- Closes the plain end of an extruded aluminium vacuum chamber. No air passes through it.
- Datum: centre of the extrusion's underside. The end face is 130 mm wide and 52 mm high; its sides are upright to 33 mm and curve in to a 121 mm top.
- Chamber opening: 108 mm wide from 10.5 to 39 mm up, then 75.2 mm wide to 49 mm. Below it, four channels 13 mm wide run between the floor's ribs, from 3 to 10.5 mm up.
- Threads for M5 x 20 socket screws at ±59 mm, 9 and 39.5 mm up; heads must not stand out.
- A 2 mm rubber gasket lies between, to be clamped at 1.6 mm and kept from being sucked inward.
- A foam pad runs 18 mm past the extrusion, 0.5 mm below its underside. The cap backs it when it is pressed, and must slide on over it.
- A light foam block is glued to the inner face.
- Vacuum: 0.08 MPa, about 340 N inward.
- Yearly need: 300.

The vacuum pulls this cap on, so its screws mainly have to compress the gasket. What matters is a controlled squeeze and support for the pad.

It is milled from 6061-T6 plate in two set-ups. A thickness of 17 mm, plus the 1.6 mm gap, covers the pad's 18 mm overhang. Outside the gasket, two stops 1.6 mm high meet the extrusion metal to metal, so tightening harder can't crush the rubber. A 1 mm ramp on their lower edges lets the cap ride over the pad's end.

A 3 mm spigot with 0.3 mm play locates the cap and stands behind the gasket's inner edge. Its upper part is 66 mm wide and backs the top run.

The screw recesses are 5.5 mm deep, which sinks the 5 mm heads. They are 11 mm wide and open to the sides, because a closed recess at ±59 mm would leave a wall of 0.7 mm at most. The outline stands 0.2 mm proud of the extrusion at the sides and top.

The model, in FreeCAD:

```python
"""End cap. x runs across and y up from the centre of the extrusion's underside; z points out of the chamber, from the face that clamps the gasket, 1.6 mm off the extrusion's end."""

import math
import FreeCAD as App
import Part
from FreeCAD import Vector

LEAD_IN, MOUTH = 0.5, 0.3  # chamfers on bores and spigots, and on the mouths of drilled and tapped holes
FACE_W = 130
BODY_H = 52
SHOULDER_Y, TOP_W, TOP_R = 33, 121, 2  # the sides curve in from the shoulder to the top
EDGE_R = 0.5
WALL, SIDE_WALL = 3, 11  # the side walls hold the slots and screw channels
SLOT_DEPTH = 10.7
SLOT_WALL = 2.3
RIB_Y = 10.5
CAP_T, CAP_PROUD, CAP_BEVEL = 17, 0.2, 0.4
SCREW_HOLE = 5.5
SCREW_SPAN, SCREW_YS = 118, (9, 39.5)
RECESS_W, RECESS_DEPTH = 11, 5.5
SPIGOT_H, SPIGOT_PLAY, SPIGOT_R = 3, 0.3, 3  # pilots the cap in the extrusion
CREST_W, CREST_R = 66, 5.5  # the spigot's crest backs the gasket's top run
GASKET_SET = 1.6
STOP_SPAN = 114.4  # the screws draw two stops of the cap hard on the extrusion, which sets the gasket's squeeze
STOP_RAMP = 1
SCREWS = [(side * SCREW_SPAN / 2, y) for side in (-1, 1) for y in SCREW_YS]
HOLLOW_W = FACE_W - 2 * SIDE_WALL
STEP_Y = BODY_H - SLOT_DEPTH - SLOT_WALL
SPIGOT_W, SPIGOT_Y, SPIGOT_STEP_Y, CREST_Y = HOLLOW_W - 2 * SPIGOT_PLAY, RIB_Y + SPIGOT_PLAY, STEP_Y - SPIGOT_PLAY, BODY_H - WALL - SPIGOT_PLAY
CAP_H = BODY_H + CAP_PROUD


def ramp(y, z, size):
    """The wedge that a lead-in takes off a lower, leading edge, which runs across at y, z."""
    points = [(y - size, z), (y + size, z), (y - size, z + 2 * size), (y - size, z)]
    profile = Part.makePolygon([Vector(-FACE_W, py, pz) for py, pz in points])
    return Part.Face(profile).extrude(Vector(2 * FACE_W, 0, 0))


def outline(proud=0):
    """The outside of extrusion and caps."""
    side, top_x, top_y = FACE_W / 2 + proud, TOP_W / 2 + proud, BODY_H + proud
    # the side's curve leaves the shoulder upright and heads for (top_x, top_y)
    curve_r = ((side - top_x) ** 2 + (top_y - SHOULDER_Y) ** 2) / (2 * (side - top_x))
    curve_x = side - curve_r
    # the top corner's rounding touches the curve from inside
    corner_y = top_y - TOP_R
    corner_x = curve_x + math.sqrt((curve_r - TOP_R) ** 2 - (corner_y - SHOULDER_Y) ** 2)
    end = math.atan2(corner_y - SHOULDER_Y, corner_x - curve_x)

    def arc(sign, x, y, r, start, stop):
        angles = (start, (start + stop) / 2, stop)
        return Part.Arc(*[Vector(sign * (x + r * math.cos(a)), y + r * math.sin(a), 0) for a in angles]).toShape()

    def flank(sign):
        """One side's edges, from the bottom up."""
        return [
            arc(sign, side - EDGE_R, EDGE_R, EDGE_R, -math.pi / 2, 0),
            Part.makeLine(Vector(sign * side, EDGE_R, 0), Vector(sign * side, SHOULDER_Y, 0)),
            arc(sign, curve_x, SHOULDER_Y, curve_r, 0, end),
            arc(sign, corner_x, corner_y, TOP_R, end, math.pi / 2),
        ]

    bottom = Part.makeLine(Vector(EDGE_R - side, 0, 0), Vector(side - EDGE_R, 0, 0))
    top = Part.makeLine(Vector(corner_x, top_y, 0), Vector(-corner_x, top_y, 0))
    return Part.Face(Part.Wire([bottom] + flank(1) + [top] + flank(-1)[::-1]))


def make_spigot():
    w, crest = SPIGOT_W / 2, CREST_W / 2
    points = [Vector(x, y, -SPIGOT_H) for x, y in (
        (-w, SPIGOT_Y), (w, SPIGOT_Y), (w, SPIGOT_STEP_Y), (crest, SPIGOT_STEP_Y),
        (crest, CREST_Y), (-crest, CREST_Y), (-crest, SPIGOT_STEP_Y), (-w, SPIGOT_STEP_Y),
    )]
    spigot = Part.Face(Part.makePolygon(points + points[:1])).extrude(Vector(0, 0, SPIGOT_H))
    roots = [points[3], points[6]]
    corners = [p for i, p in enumerate(points) if i not in (3, 6)]
    for group, radius in ((corners, SPIGOT_R), (roots, CREST_R)):
        middles = [p + Vector(0, 0, SPIGOT_H / 2) for p in group]
        edges = [e for e in spigot.Edges if any(e.CenterOfMass.distanceToPoint(m) < 0.01 for m in middles)]
        spigot = spigot.makeFillet(radius, edges)
    return spigot.makeChamfer(LEAD_IN, [e for e in spigot.Edges if e.CenterOfMass.z < -SPIGOT_H + 0.01])


def recess(x, y):
    """A screw's recess, round about the screw and open to the side."""
    r, z = RECESS_W / 2, CAP_T - RECESS_DEPTH
    outer = x + math.copysign(RECESS_W, x)
    low, high = Vector(x, y - r, z), Vector(x, y + r, z)
    arc = Part.Arc(low, Vector(x - math.copysign(r, x), y, z), high).toShape()
    sides = Part.makePolygon([high, Vector(outer, y + r, z), Vector(outer, y - r, z), low])
    return Part.Face(Part.Wire([arc] + sides.Edges)).extrude(Vector(0, 0, RECESS_DEPTH))


def screw_hole(x, y):
    """A screw's hole, with its mouth on the stop."""
    r, inward = SCREW_HOLE / 2, -math.copysign(1, x)
    points = [(0, 0), (r + MOUTH, 0), (r, MOUTH), (r, CAP_T), (0, CAP_T), (0, 0)]
    profile = Part.makePolygon([Vector(x + inward * px, y, pz - GASKET_SET) for px, pz in points])
    return Part.Face(profile).revolve(Vector(x, y, 0), Vector(0, 0, 1), 360)


cap = outline(CAP_PROUD).translated(Vector(0, 0, -GASKET_SET)).extrude(Vector(0, 0, CAP_T + GASKET_SET))
cap = cap.makeChamfer(CAP_BEVEL, [e for e in cap.Edges if e.CenterOfMass.z > CAP_T - 0.01])

# the stops
cap = cap.cut(Part.makeBox(STOP_SPAN, 3 * CAP_H, GASKET_SET, Vector(-STOP_SPAN / 2, -CAP_H, -GASKET_SET)))
cap = cap.cut(ramp(0, -GASKET_SET, STOP_RAMP))

cap = cap.fuse(make_spigot()).removeSplitter()

# the screws' recesses are open to the sides
cap = cap.cut([recess(x, y) for x, y in SCREWS])
cap = cap.cut([screw_hole(x, y) for x, y in SCREWS])

result = cap.removeSplitter()
Part.show(result)
```
